An upright air cylinder in front of a dryer door lifts it by 780 mm. This part links the piston rod to the door. Datum: the rod's axis.

- The door's outer face is 38 mm behind the axis. It is 1.2 mm sheet of 304, wide and flat there.
- Rod end: thread M16 x 1.5, 32 mm long below a shoulder, with one nut 8 mm high above the part and one below. The nuts set the door's height and need some thread to spare.
- The door weighs about 140 N. If it jams, the cylinder pulls with up to 990 N.
- Warm, moist air; the door moves every four minutes.
- One a machine, 12 a year.

A jammed door, not its weight, sizes this lug: 990 N at 38 mm makes 38 N m at the door's face. The lug is a flat plate of 304, 8 mm thick, laser-cut and welded on edge. Where it meets the door it is 480 mm wide. Even if only the middle 120 mm took the moment, the section modulus would be 120 x 8² / 6 = 1,280 mm³ and the stress 29 MPa.

The width serves the door, since it spreads the pull along its thin sheet. In a full jam that sheet is the weakest link: if it takes the 38 N m alone, half above the weld and half below, a lug only 120 mm wide would put 38,000 / (2 x 120 x 1.2² / 6) = 660 MPa on it, and 304 yields at about 210. At 480 mm the stress is a quarter of that, 165 MPa. The plate is far stiffer than the sheet, so it carries the moment out to its ends, which are left 12 mm deep so that the weld doesn't burn them away. Turning the air down from 6 bar to 1.5 would spare the sheet as much, but only until someone turns it up again. The lug weighs 1.1 kg, 0.8 kg more than one 120 mm wide; that adds 8 N to the door's 140 N, which the cylinder lifts with ease. Past the rod the plate narrows to 44 mm.

A 17 mm hole gives the M16 rod 0.5 mm on each side, which forgives small errors between cylinder and door. Plate and nuts take 8 + 16 = 24 mm of the 32 mm thread, so 8 mm remain for setting the height.

The part in CadQuery (millimetres):

```python
"""Gate lug."""

import cadquery as cq

TUBE = 50
DRYER_POST_X = (9245, 10715, 12185, 13225)
CYLINDER_X = 13315
HALF = TUBE / 2

PORTAL_X = DRYER_POST_X[-1]
GATE_T = 24
LUG_W, LUG_END = 480, 12  # width along the door, which spares its thin sheet in a jam, and depth of the plate's ends

reach = CYLINDER_X - PORTAL_X - HALF - 3 - GATE_T
lug = (
    cq.Workplane("XY")
    .polyline([(-reach, -LUG_W / 2), (LUG_END - reach, -LUG_W / 2), (22, -22), (22, 22), (LUG_END - reach, LUG_W / 2), (-reach, LUG_W / 2)])
    .close()
    .extrude(8)
    .faces(">Z")
    .workplane(origin=(0, 0, 0))
    .hole(17)
)

result = lug
```
